- Supports the undriven end of a gimbal's tilting cradle and ends its travel.
- Datum: tilt axis, and the inner face of the yoke arm, where a bearing sits flush.
- Bearing: 8 × 16 × 5 mm, fixed in the arm, which is bored through behind it, at least 9 mm wide. The cradle's width can differ from the yoke's by 0.5 mm either way and must not load it endwise.
- Cradle upright: carbon tube, 11.95 mm outside, square to the axis, 15 mm inboard of the datum face. Its top end lies 6 mm above the axis.
- Stop pin in the arm: 3 mm across, 13.5 mm from the axis on the rear side, standing out 4.5 mm.
- Travel: 30° up and 120° down, stopped within 5° beyond.
- Load: 45 N in a landing; 0.6 N m from the motor against the stop.
- 40 a year.

Bearing seat, collar and boss share one axis, so this is a turned part in 6061. The notch and the tube's socket, which crosses the axis, are milled afterwards. The journal is 7.98 mm, a sliding fit in the bearing. It runs 1 mm past the bearing, and its shoulder stands 0.5 mm off, so the cradle can float without pushing on the balls. The shoulder is 10 mm across and can touch only the inner ring.

Next comes a 28 mm collar, 3 mm thick, that starts 1.5 mm clear of the arm. A notch 4.5 mm wide runs round its edge for the stop pin. The extra 0.75 mm at each end lets the pin meet metal about 3° past the travel. Full motor torque presses the pin with only 44 N.

The 22 mm boss has a blind cross hole of 12.1 mm for the bonded tube. It is 17 mm deep, so the tube bottoms 6 mm past the axis and sets its own height. About 3 mm of metal remains between the hole and the boss's free end.

The model, in CadQuery:

```python
"""Idler hub. The bearing's face lies at z = 0, and z points inboard; x points forward and y down, along the upright tube."""

import math

import cadquery as cq

LEAD_IN = 0.5
BEARINGS = {684: (4, 5.6, 6, 9, 4), 688: (8, 10.6, 11, 16, 5), 6800: (10, 12.9, 13.3, 19, 5), 6708: (40, 44.6, 45, 50, 6)}  # bore, ring faces, outside, width
TILT_RANGE = (-30, 120)
YOKE_H = 28
YOKE_Y = 110
IDLER_JOURNAL = 7.98
IDLER_FLOAT = 0.5
IDLER_COLLAR, TILT_PIN_R, TILT_NOTCH_W = 3, 13.5, 4.5  # the hub's collar is notched for the stop pin
CRADLE_Y = (84, -95)  # the two upright tubes
CRADLE_TUBE_D = 12
CRADLE_TUBE_TOP = 6
GLUE_PLAY = 0.1
HUB_BOSS_D = 22
HUB_BOSS_END = 9
IDLER_GAP = 1.5


def polar(r, angle):
    a = math.radians(angle)
    return r * math.cos(a), r * math.sin(a)


def stop_notch(r, width, first, last):
    """The way of a stop pin between two angles."""
    inner, outer, middle = r - width / 2, r + width / 2, (first + last) / 2
    return (
        cq.Workplane("XY")
        .moveTo(*polar(outer, first))
        .threePointArc(polar(outer, middle), polar(outer, last))
        .tangentArcPoint(polar(inner, last), relative=False)
        .threePointArc(polar(inner, middle), polar(inner, first))
        .tangentArcPoint(polar(outer, first), relative=False)
        .close()
    )


def tilt_notch():
    return stop_notch(TILT_PIN_R, TILT_NOTCH_W, *(180 - a for a in TILT_RANGE[::-1]))


IDLER_HUB_TUBE = YOKE_Y + CRADLE_Y[1]
TUBE_SEAT = HUB_BOSS_D / 2 + CRADLE_TUBE_TOP

journal, (_, ring, _, _, width) = IDLER_JOURNAL / 2, BEARINGS[688]
tip, shoulder, collar, boss, end = -width - 2 * IDLER_FLOAT, ring / 2 - 0.3, IDLER_GAP + IDLER_COLLAR, HUB_BOSS_D / 2, IDLER_HUB_TUBE + HUB_BOSS_END

hub = (
    cq.Workplane("XZ")
    .polyline([
        (0, tip), (journal - LEAD_IN, tip), (journal, tip + LEAD_IN), (journal, IDLER_FLOAT),
        (shoulder, IDLER_FLOAT), (shoulder, IDLER_GAP), (YOKE_H / 2, IDLER_GAP), (YOKE_H / 2, collar),
        (boss, collar), (boss, end - 1), (boss - 1, end), (0, end),
    ])
    .close()
    .revolve(360, (0, 0, 0), (0, 1, 0))
)
hub = hub.cut(tilt_notch().extrude(collar))

tube_seat = (
    cq.Workplane("XZ", origin=(0, boss, IDLER_HUB_TUBE))
    .circle((CRADLE_TUBE_D + GLUE_PLAY) / 2)
    .extrude(TUBE_SEAT)
)
result = hub.cut(tube_seat)
```
